- Carries one battery pack between two arms of a drone. Datum: the drone's centre, x outward, y along the pack, in mm.
- The arms run at ±22.5°. On each, a collar at radius 244 takes two M3 bolts, 13.5 to either side of the arm's line. The tray lies on the collars.
- The pack is 60 wide, 130 long and 43 high and weighs 0.75 kg. It is centred at x 229, y 11. The same tray, turned half round, serves the other side, where the pack sits at y -11.
- The pack lies on two hook-and-loop strips, 16 × 110, under a 16 mm strap that passes beneath the tray.
- A power socket, 10 × 21, stands at (189, 48), with M3 screws 30 apart along y.
- Landings reach 3 g. Outdoor use; 100 a year.

The pack weighs 22 N at 3 g and hangs between bolts 162 mm apart. I cut the tray from 2 mm 6061 sheet by laser. Taken as a central load, this bends it with 0.89 N m; the two 18 mm strips beside the middle window see 37 MPa and sag 1.2 mm. Laminate, with about a tenth of the stiffness, would sag more than 10 mm.

Three windows, 24 × 40 mm, lighten the middle. The metal left on either side is just wide enough for the 16 mm hook-and-loop strips.

The ends taper into ears over the collars. A small wing on the inner edge carries the socket in a cut-out with 0.1 mm of play all round, so plugging loads the tray and not the leads. Outer corners have 6 mm radii. The sheet is tumbled, which spares strap and cables, and anodised black.

CAD program (build123d, mm):

```python
"""Battery tray. Drawn for the right side, about the hub's centre. A wing carries the pack's socket."""

import math
from build123d import *

M3_CLEAR = 3.4
ARM_ANGLES = [22.5 + 45 * k for k in range(8)]
PLATE_T = 2
CLAMP_BOLTS = 27
PACK_SIZE = (60, 130, 43)
PACK_X = 229
TRAY_CLAMP_R, TRAY_IN, TRAY_OUT, TRAY_L, TRAY_WINDOW = 244, 180, PACK_X + PACK_SIZE[0] / 2, 140, (24, 40)
PLUG_X, PLUG_Y, PLUG_SIZE = 189, 48, (10, 21, 22)  # XT90
SOCKET_FLANGE, SOCKET_BOLTS = (13, 38, 3), 30


def polar(radius, angle):
    return radius * math.cos(math.radians(angle)), radius * math.sin(math.radians(angle))


def beside_arm(radius, side, angle):
    """A point so far along the arm at that angle, and so far to its left."""
    return tuple(Vector(radius, side).rotate(Axis.Z, angle))[:2]


def clamp_holes(radius, angles=ARM_ANGLES):
    return [beside_arm(radius, side * CLAMP_BOLTS / 2, angle) for angle in angles for side in (-1, 1)]


ear, inner, wing = polar(TRAY_CLAMP_R, ARM_ANGLES[0]), PACK_X - PACK_SIZE[0] / 2, PLUG_Y - SOCKET_FLANGE[1] / 2 - 1
nose = [(ear[0] - 12, ear[1] - 6), (ear[0] - 12, ear[1] + 18), (ear[0] + 4, ear[1] + 18), (TRAY_OUT, TRAY_L / 2 - 10)]
with BuildPart() as tray:
    with BuildSketch() as outline:
        with BuildLine():
            Polyline((inner, wing), (TRAY_IN, wing), (TRAY_IN, TRAY_L / 2), *nose, *((x, -y) for x, y in nose[::-1]), (inner, 10 - TRAY_L / 2), close=True)
        make_face()
        fillet(outline.vertices(), 6)
        with Locations(clamp_holes(TRAY_CLAMP_R, (-ARM_ANGLES[0], ARM_ANGLES[0]))):
            Circle(M3_CLEAR / 2, mode=Mode.SUBTRACT)
        with Locations((PACK_X, 0)), GridLocations(0, TRAY_WINDOW[1] + 6, 1, 3):
            RectangleRounded(*TRAY_WINDOW, 8, mode=Mode.SUBTRACT)
        with Locations((PLUG_X, PLUG_Y)):
            RectangleRounded(PLUG_SIZE[0] + 0.2, PLUG_SIZE[1] + 0.2, 1.5, mode=Mode.SUBTRACT)
            with GridLocations(0, SOCKET_BOLTS, 1, 2):
                Circle(M3_CLEAR / 2, mode=Mode.SUBTRACT)
    extrude(amount=PLATE_T)

result = tray.part
```
